A grapple's rotator housing has a hand opening in its front wall, 180 wide and 80 high with corner radii of 20, centred 75 above the housing's base. Something must close it against rubble, yet come off quickly when a dealer checks the hoses. The wall there is flat for 271 across and 152 high, with M10 threads at 112 either side of the centre line and 82 above the base; the closure carries no load but knocks from debris.

With only knocks to take, a laser-cut plate of S235 is enough, 5 thick so that it doesn't dent into the opening. It needs no bends, since the wall is flat.

It measures 268 × 106, from 22 to 128 above the base. That covers the opening by 44 at each side, where the screws sit, and by 13 above and below. Two holes of 11 give M10 screws a millimetre of play.

The lower corners are cut off by 36; the cut still passes about 23 from the opening's rounded corner. All corners get a radius of 8, and the edges of both faces, which the program leaves square, must be deburred after laser cutting, so that nobody is cut when lifting the lid off.

CAD program (FreeCAD, mm):

```python
"""Housing lid, drawn lying flat: y is the height above the housing's base, and z points out from the wall."""

import FreeCAD as App
import Part
from FreeCAD import Vector

CLEARANCE = {8: 9, 10: 11, 12: 13.5, 16: 17.5, 20: 22}
COVER_T = 5
COVER_R = 8
LID_W, LID_FROM, LID_TO, LID_CHAMFER, LID_SCREW = 268, 22, 128, 36, (112, 82)


def spaced(count, pitch):
    return [(k - (count - 1) / 2) * pitch for k in range(count)]


LID_SCREWS = [(x, LID_SCREW[1]) for x in spaced(2, 2 * LID_SCREW[0])]

outline = Part.makePolygon([
    Vector(-LID_W / 2 + LID_CHAMFER, LID_FROM, 0),
    Vector(LID_W / 2 - LID_CHAMFER, LID_FROM, 0),
    Vector(LID_W / 2, LID_FROM + LID_CHAMFER, 0),
    Vector(LID_W / 2, LID_TO, 0),
    Vector(-LID_W / 2, LID_TO, 0),
    Vector(-LID_W / 2, LID_FROM + LID_CHAMFER, 0),
    Vector(-LID_W / 2 + LID_CHAMFER, LID_FROM, 0),
])
lid = Part.Face(outline).extrude(Vector(0, 0, COVER_T))
lid = lid.makeFillet(COVER_R, [e for e in lid.Edges if e.BoundBox.ZLength > COVER_T / 2])
for x, y in LID_SCREWS:
    lid = lid.cut(Part.makeCylinder(CLEARANCE[10] / 2, COVER_T + 2, Vector(x, y, -1)))

result = lid
Part.show(result)
```
